A shop's gas hose joins a doner machine's burner unit at this pipe, which ends in an R½ male taper thread and feeds 13 kW of natural gas at 21 to 50 mbar. From the rear face of the manifold, a 25 mm square tube whose 4 mm corner radii leave this face flat over 17 mm, and where a 14 mm hole lets the gas in, it runs straight back through a 22.3 mm hole in a support plate that lies 78 to 81 mm away. The housing's back panel is 99 mm away and leaves an opening at least 17 mm to each side of the pipe's axis for the fitting. The fitter's wrench and the hose's pull must reach the support plate and not the manifold's taps. It gets hot, and the yearly number is 200.

Wrench torque sets the wall. The pipe is cut from thick stainless 304 tube, 22 mm outside and 14 mm inside, so that about 2 mm still remains under the thread at its thin end. It can be welded to both manifold and support plate, and the weld at the plate takes the fitter's torque. The pipe is wider than the manifold's flat, so the weld there needs filler to close a gap of up to 0.9 mm at each side.

The 14 mm bore matches the manifold's hole. 13 kW is about 1.3 m³/h of natural gas, or 0.36 l/s. Over 154 mm² that flows at 2.3 m/s, so little pressure is lost.

The pipe is 105 mm long. Its end stands 6 mm outside the back panel, where the fitting can be started by hand. The turned taper begins 3 mm behind the support plate, which leaves the full 22 mm diameter in the plate's hole. The tip is chamfered to start the thread.

The model, in FreeCAD:

```python
"""Gas inlet."""

import FreeCAD as App
import Part
from FreeCAD import Vector

INLET_L = 105
INLET_D = 22
INLET_THREAD = (20.96, 1.814, 15)
INLET_GAUGE = 8.2


def turned(points):
    """A profile of (radius, z), revolved about z."""
    corners = [Vector(x, 0, z) for x, z in points]
    face = Part.Face(Part.makePolygon(corners + corners[:1]))
    return face.revolve(Vector(0, 0, 0), Vector(0, 0, 1), 360)


(gauge_d, _, length), r = INLET_THREAD, INLET_D / 2
small, large = (round(gauge_d / 2 + (back - INLET_GAUGE) / 32, 2) for back in (1.2, length + 3))
inlet = turned([
    (7, 0),
    (r, 0),
    (r, INLET_L - length - 6),
    (large, INLET_L - length - 3),
    (small, INLET_L - 1.2),
    (small - 1.2, INLET_L),
    (7, INLET_L),
])

result = inlet
Part.show(result)
```
